In a firefighting robot's main water pipe, 88.9 mm outside with a 4 mm wall of stainless steel, a butterfly disc turns on a cross stem, and this part carries the stem's blind end. From the pipe's axis, the 14 mm stem ends at 54 mm and runs in a plain bush, 16 mm outside, that lies between 41 and 53; the pipe has a 20 mm hole there. At 16 bar the shut disc loads the stem with 7 kN, half of it at this end, nothing may leak, the far bearing must line up, and 200 are made a year.

This end needs a bearing seat but no way out for the stem, so the boss is closed and needs no seal of its own. It is turned from 304 stainless, which welds to the pipe and stands in water.

A 19.9 mm spigot drops into the pipe's hole and ends flush with the bore. The 28 mm body rests on the pipe's outside and takes the weld. It reaches 66 mm from the axis.

The 16 mm bore is 18 mm deep, to 58.5 mm, which leaves 4.5 mm beyond the stem's end and a 7.5 mm end wall against 16 bar. Welding would pull a finished bore out of line, so it is reamed afterwards, together with the far bearing's. The bush then carries 3,500 / (14 × 12) = 21 MPa, and 6 mm of wall stands round it, or 2 mm where it lies in the spigot.

CAD program (CadQuery, mm):

```python
"""Valve boss."""

import cadquery as cq

PIPE_D = 88.9
STEM_BORE = 16
BOSS_SPIGOT = 20
BOSS_FOOT = 40.5

spigot, crown = BOSS_SPIGOT - 0.1, PIPE_D / 2

blank = (
    cq.Workplane("XY", origin=(0, 0, BOSS_FOOT))
    .circle(spigot / 2)
    .extrude(crown - BOSS_FOOT)
    .faces(">Z")
    .workplane()
    .circle(28 / 2)
    .extrude(66 - crown)
    .faces(">Z")
    .edges()
    .chamfer(1)
)
boss = blank.faces("<Z").workplane().hole(STEM_BORE, 18)

result = boss
```
